This part closes the underside of a drone's folding front arm, over its wires and the round motor pod. Datum: hinge axis, x out along the arm, z up from the arm's underside; mm.

- Arm: open channel 7.8 wide. Pod centred at x 43, 21 outside and 18.8 inside at z 0.
- Screw bosses of the arm end at z 2.2 (x 14.5 and 26.5) and at z 0 (x 50.3), for 1.4 x 4 thread-forming screws with 2.7 mm heads.
- Keep clear of the hinge, inside x 9.
- A landing foot hangs through the cover. Its flange, 17.4 across, rests at z -0.9; a notch in its rim, 5.1 across and centred on the screw at x 50.3, leaves room for a pad there. Below that a plug 11.2 x 13.8, corners 5.1, fills x 36.1 to 47.3 down to z -2.
- A drifting landing tips the flange, which presses down on one edge with about 8 N.
- The same part must fit left and right arms; 400,000 a year.

One shape has to shut a narrow channel and also hold a foot that gets knocked. I mould it in ABS, symmetric about the arm's line, so one part fits both sides.

A strip 7.6 mm wide and 1.1 mm thick lies in the channel with 0.1 mm to each side. It starts at x 9.5, clear of the hinge. At the pod it becomes a shallow cup, 21 mm across and 2 mm deep, with a 1.1 mm floor that carries the foot's flange. The window is 0.1 mm larger than the foot's plug all round.

Three screws hold the cover. Two sit in pads 4.9 mm across that rise from the strip to the arm's bosses, with the heads sunk 1.2 mm. The third is at x 50.3, outboard of the foot. Without it the cup would hang from the strip alone, and a tipping foot would pry its outer edge open.

The part in FreeCAD (millimetres):

```python
"""Front arm cover."""

from math import radians, tan

import FreeCAD as App
import Part
from FreeCAD import Vector

WALL = 1.1  # of all grey mouldings
FINE_DRAFT = 0.6  # on ribs, bosses and bores, degrees
PLAY = 0.2  # between moulded pieces that move
SMALL_FREE = 1.6
SMALL_SINK = 3

ARM_WIDTH = 10
ARM_LENGTH = 43  # hinge to rotor
ARM_SEAT = 5.6  # the motor's base above the underside
ARM_SCREWS = (14.5, 26.5)  # of the cover
LUG = 8  # half the shoulder's width
CHANNEL = ARM_WIDTH - 2 * WALL
COVER_BOSS = 2.2
POD_D = 21
POD_WALL = 1
POD_BOTTOM = -7.6
POD_WINDOW = ((-7, 4.4), 14, 5.2)  # ends, width, corner
POD_SCREW = 7.3  # outboard of the rotor: holds the cover's cup against a knock on the foot
POD_SCREW_JOINT = -ARM_SEAT  # where cover and arm meet round it
POD_SCREW_SEAT = POD_SCREW_JOINT - 0.95
COVER_PAD = SMALL_SINK + 1.9  # round each of the cover's screws


def pin(d, start, end, x, angle=FINE_DRAFT):
    """A round boss or core pin that is d across at its start and narrows toward its end."""
    height = abs(end - start)
    way = 1 if end > start else -1
    return Part.makeCone(d / 2, d / 2 - height * tan(radians(angle)), height, Vector(x, 0, start), Vector(0, 0, way))


def sunk_hole(mouth, seat, end, x, sink=SMALL_SINK, free=SMALL_FREE):
    """A counterbore from below for a screw's head, and its free hole."""
    wide = sink / 2 + (seat - mouth) * tan(radians(FINE_DRAFT))
    head = Part.makeCone(wide, sink / 2, seat - mouth, Vector(x, 0, mouth))
    return head.fuse(Part.makeCylinder(free / 2, end - seat, Vector(x, 0, seat)))


def pod_window(start_z, height):
    (start, end), width, corner = POD_WINDOW
    box = Part.makeBox(end - start, width, height, Vector(ARM_LENGTH + start, -width / 2, start_z))
    upright = [e for e in box.Edges if abs(e.CenterOfMass.z - (start_z + height / 2)) < 0.01]
    return box.makeFillet(corner, upright)


def cover_cup():
    """The hollow of the cup under the pod."""
    return pin(POD_D - 2 * POD_WALL - 0.2, 0, ARM_SEAT + POD_BOTTOM + WALL, ARM_LENGTH, 5)


def cover_screw_holes():
    outer = sunk_hole(
        ARM_SEAT + POD_BOTTOM, ARM_SEAT + POD_SCREW_SEAT, ARM_SEAT + POD_SCREW_JOINT, ARM_LENGTH + POD_SCREW
    )
    return [outer] + [sunk_hole(0, COVER_BOSS - 1, COVER_BOSS, x) for x in ARM_SCREWS]


bottom = ARM_SEAT + POD_BOTTOM
cover = pin(POD_D, 0, bottom, ARM_LENGTH, 5)
cover = cover.makeFillet(1.2, [e for e in cover.Edges if abs(e.CenterOfMass.z - bottom) < 0.01])
cover = cover.cut(cover_cup())

# window for the foot, and the strip that shuts the wire channel
cover = cover.cut(pod_window(bottom, WALL))
strip_width = CHANNEL - PLAY
strip = Part.makeBox(ARM_LENGTH - LUG - 1.5, strip_width, WALL, Vector(LUG + 1.5, -strip_width / 2, 0))
strip = strip.cut(Part.makeCylinder(POD_D / 2 - POD_WALL - 0.1, WALL, Vector(ARM_LENGTH, 0, 0)))
cover = cover.fuse(strip).removeSplitter()

pads = [pin(COVER_PAD, 0, COVER_BOSS, x) for x in ARM_SCREWS]
pads.append(pin(COVER_PAD, bottom + WALL, ARM_SEAT + POD_SCREW_JOINT, ARM_LENGTH + POD_SCREW))
cover = cover.multiFuse(pads).removeSplitter()

for hole in cover_screw_holes():
    cover = cover.cut(hole)

result = cover.removeSplitter()
Part.show(result)
```
